- Seven power chokes of an inverter lose 65 W in all. This box holds them outside the sealed housing and gives their heat to moving air, which enters the fans at up to 45 °C and passes the heat sink below the box first.
- Datum: centre of the box's mounting face; x across, z up.
- Chokes: 70 mm across, 35 mm thick, in a row along x at 44 mm pitch. They stand in an insulating tray with 1.5 mm walls, 308 mm long, and are set in liquid resin with the box's mouth upward.
- The mouth faces the housing's back, where each choke's leads enter through a 20 mm hole at z 0. A foam gasket, squeezed to 2 mm, lies between.
- Eight M5 studs: x ±60 and ±150, z ±49.
- Fans drive air along z.
- Room: 375 mm wide, 62 above and 69 below the datum, 90 deep.
- Outdoors, IP65, from -25 °C. 20,000 a year.

The box is also the mould for the resin, so it must be tight. A casting gives floor, ends, flange and fins in one piece; an extruded trough would need two sealed end plates. At 20,000 a year a die pays, so I die-cast it in A380 with 3 mm walls and powder coat it.

Inside it is 320×76 mm at the mouth and 79 mm deep. With 1.5° of draft it is still 73.8 mm wide at the chokes' middle, enough for 70 mm of choke and two tray walls. The lower edges have a 28 mm radius. They follow the round chokes, so less resin lies between copper and wall.

Fourteen fins stand in line with the air. They reach 7 mm behind the floor and fill the corners outside the rounded edges. Each tapers from 5 to 2 mm, so it leaves the die. At 20 mm pitch the gaps are 15 mm, which lets a socket reach the nuts at x ±60.

The eight 6 mm stud holes are drilled in a jig.

The chokes carry up to 800 V, so the box must be earthed, and its only way to earth is through the nuts and studs to the housing. Powder coat all over would insulate it from them. So plugs in the stud holes, with heads 10 mm across, keep the powder off a seat under each nut. The nut's face is 8 mm across and can lie 0.5 mm off centre in its hole, so it needs 9 mm. The seats keep the thin trivalent chromium conversion coat that the casting gets before the powder: it conducts, and slows corrosion under the nuts.

The part in build123d (millimetres):

```python
"""Choke box. The origin is the brief's datum, but here y is up and z points to the housing. BOX_Z is the datum's height in the inverter, and cancels out."""

import functools
from build123d import *

WIDE = {3: 4, 4: 5, 5: 6}  # clearance holes across bends and in long patterns
WINDOW_R = 5
BOX_Z, BOX_L, BOX_W, BOX_D, BOX_WALL, BOX_DRAFT = 590, 320, 76, 79, 3, 1.5  # inside, at the mouth
BOX_BILGE, BOX_END_R = 28, 5
BOX_FLANGE_L, BOX_FLANGE_W, BOX_FLANGE_T = 348, 112, 4
BOX_STUDS = [(x, BOX_Z + s * 49) for x in (-150, -60, 60, 150) for s in (-1, 1)]
BOX_FINS, BOX_FIN_PITCH, BOX_FIN_ROOT, BOX_FIN_W, BOX_FIN_H = 14, 20, 5, 90, 85


def about(origin, places):
    return [(place[0] - origin[0], place[1] - origin[1]) for place in places]


def level(part, z):
    """The largest flat face at that height."""
    return part.faces().filter_by(Plane.XY).filter_by_position(Axis.Z, z - 0.01, z + 0.01).sort_by(SortBy.AREA)[-1]


def roots(part, z):
    """The edges at which bosses and ribs rise from that face."""
    return level(part, z).inner_wires().edges()


@functools.cache
def trough(wall, length=BOX_L):
    """The choke box's room, grown by a wall; its mouth lies on z = 0."""
    with BuildPart() as room:
        with BuildSketch():
            Rectangle(length + 2 * wall, BOX_W + 2 * wall)
        extrude(amount=-BOX_D - wall)
        draft(room.faces().filter_by(Axis.Z, reverse=True), Plane.XY, -BOX_DRAFT)
        fillet(room.edges().filter_by(Axis.X).group_by(Axis.Z)[0], BOX_BILGE + wall)
        ends = room.faces().sort_by(Axis.X)
        fillet([edge for end in (ends[0], ends[-1]) for edge in end.edges() if edge.center().Z < -1], BOX_END_R + wall)
    return room.part


def choke_box_casting():
    with BuildPart() as box:
        add(trough(BOX_WALL))
        with BuildSketch(Plane.YX):
            RectangleRounded(BOX_FLANGE_W, BOX_FLANGE_L, WINDOW_R)
        extrude(amount=BOX_FLANGE_T, taper=BOX_DRAFT)
        fillet(roots(box.part, -BOX_FLANGE_T), 1.5)
        with BuildSketch(Plane.YX.offset(BOX_FLANGE_T)):
            with GridLocations(0, BOX_FIN_PITCH, 1, BOX_FINS):
                RectangleRounded(BOX_FIN_W, BOX_FIN_ROOT, 2)
        extrude(amount=BOX_FIN_H, taper=1)
        fillet(box.edges(Select.NEW), 1)
        add(trough(0), mode=Mode.SUBTRACT)
    return box.part


with BuildPart() as box:
    add(choke_box_casting())
    with Locations(*about((0, BOX_Z), BOX_STUDS)):
        Hole(WIDE[5] / 2)  # the nut's seat round it, 10 across, is masked from the powder coat to earth the box

result = box.part
```
